Two AA cells lie side by side, 15.6 mm apart, and have to be joined in series at one end of their tray: the minus of the first to the plus of the second, at up to 0.6 A. A coil spring of 5 mm outside diameter and 0.5 mm wire belongs to the minus side and loads its cell with 7 N. The part stands in a slot 0.4 mm wide that reaches 5.1 mm past both cell axes. The floor is 7.15 mm below the axes and the lid's rib 5.15 mm above. Guard ribs in front of the slot are 1 mm thick and leave 6.4 mm open at each axis. A plus button may stand only 1 mm out of its cell. Cells are changed often, indoors; the yearly need is 20,000.

A single plate across both axes makes the link without a wire or a soldered joint. It is stamped from 0.3 mm DC01 steel and nickel plated, 25.6 mm long and 12.15 mm high.

The plus side needs reach. The guard ribs end about 1.1 mm in front of the plate, while a button may stand out only 1 mm, so against a flat plate the cell's shoulder could meet the ribs first. A pip embossed 1 mm high, 4 mm across its foot and 2 mm at its top, meets the button and keeps the shoulder 0.9 mm clear of them.

On the minus side a hole pierced at about 2.8 mm is drawn out into a collar of 3.7 mm bore and rolled over the spring's end coil, which holds the spring and carries the current.

One barb near each end, 3.8 mm outside the cell's axis, stands out 0.3 mm and bites into the guard rib. The plate then stays down when cells are pulled out.

The part in CadQuery (millimetres):

```python
"""Bridge contact."""

from math import asin, cos, degrees, radians, sin
import cadquery as cq

BOX_WALL = 1.3
CELL_D = 14.3
CELL_PITCH = 15.6
CELL_Z = BOX_WALL + CELL_D / 2
CONTACT_T, CONTACT_W, CONTACT_UP, PIP_D, PIP_H = 0.3, 10, 5, 2, 1
BARB_X, BARB_Y, BARB_W, BARB_L, BARB_OUT = 3.8, -4, 1, 2, 0.3  # two lanced barbs a plate, which bite into the ribs in front of it
EYELET_ROLL = 85  # a collar drawn from the plate, and rolled so many degrees over the spring's end coil
SPRING_D = 5
SPRING_WIRE = 0.5

EYELET_D = SPRING_D - 2 * SPRING_WIRE - CONTACT_T
BARB_RISE = degrees(asin(BARB_OUT / BARB_L))


def plate():
    """The flat contact, about the axis of its first cell."""
    w, down = CONTACT_W / 2, BOX_WALL - CELL_Z
    return (
        cq.Workplane("XY")
        .box(CELL_PITCH + CONTACT_W, CONTACT_UP - down, CONTACT_T, centered=False)
        .translate((-w, down, 0))
        .edges("|Z and >Y").fillet(4)
        .edges("|Z and <Y").fillet(0.5)
    )


def barb_spots():
    """The middles of the two barbs; their roots are toward the tray's floor."""
    return [(x, BARB_Y - BARB_L / 2) for x in (-BARB_X, CELL_PITCH + BARB_X)]


def eyelet():
    """The collar that a spring is put on, with its rim rolled over the end coil."""
    wire, wall = SPRING_WIRE / 2, CONTACT_T / 2

    def rim(r, roll):
        a = radians(roll)
        return (SPRING_D / 2 - wire - r * cos(a), wire + r * sin(a))

    return (
        cq.Workplane("XZ", origin=(0, 0, CONTACT_T))
        .moveTo(EYELET_D / 2, 0)
        .lineTo(EYELET_D / 2 + wall, 0)
        .lineTo(*rim(wire, 0))
        .threePointArc(rim(wire, EYELET_ROLL / 2), rim(wire, EYELET_ROLL))
        .lineTo(*rim(wire + wall, EYELET_ROLL))
        .threePointArc(rim(wire + wall, EYELET_ROLL / 2), rim(wire + wall, 0))
        .close()
        .revolve(360, (0, 0, 0), (0, 1, 0))
    )


def make_bridge_contact():
    """A plate with an embossed pip for the plus button, an eyelet for the spring, and two barbs."""
    pip = cq.Workplane(obj=cq.Solid.makeCone(PIP_D / 2 + PIP_H, PIP_D / 2, PIP_H)).translate((CELL_PITCH, 0, 0))
    body = plate().union(pip.translate((0, 0, CONTACT_T))).cut(pip)

    body = body.cut(cq.Workplane("XY").circle(EYELET_D / 2).extrude(CONTACT_T)).union(eyelet())

    body = body.cut(cq.Workplane("XY").pushPoints(barb_spots()).rect(BARB_W, BARB_L).extrude(CONTACT_T))
    barb = (
        cq.Workplane("XY")
        .box(BARB_W, BARB_L + 0.05, CONTACT_T, centered=(True, False, True))
        .translate((0, -0.05, 0))
        .rotate((0, 0, 0), (1, 0, 0), BARB_RISE)
    )
    for x, y in barb_spots():
        body = body.union(barb.translate((x, y - BARB_L / 2, CONTACT_T / 2)))
    return body


result = make_bridge_contact()
```
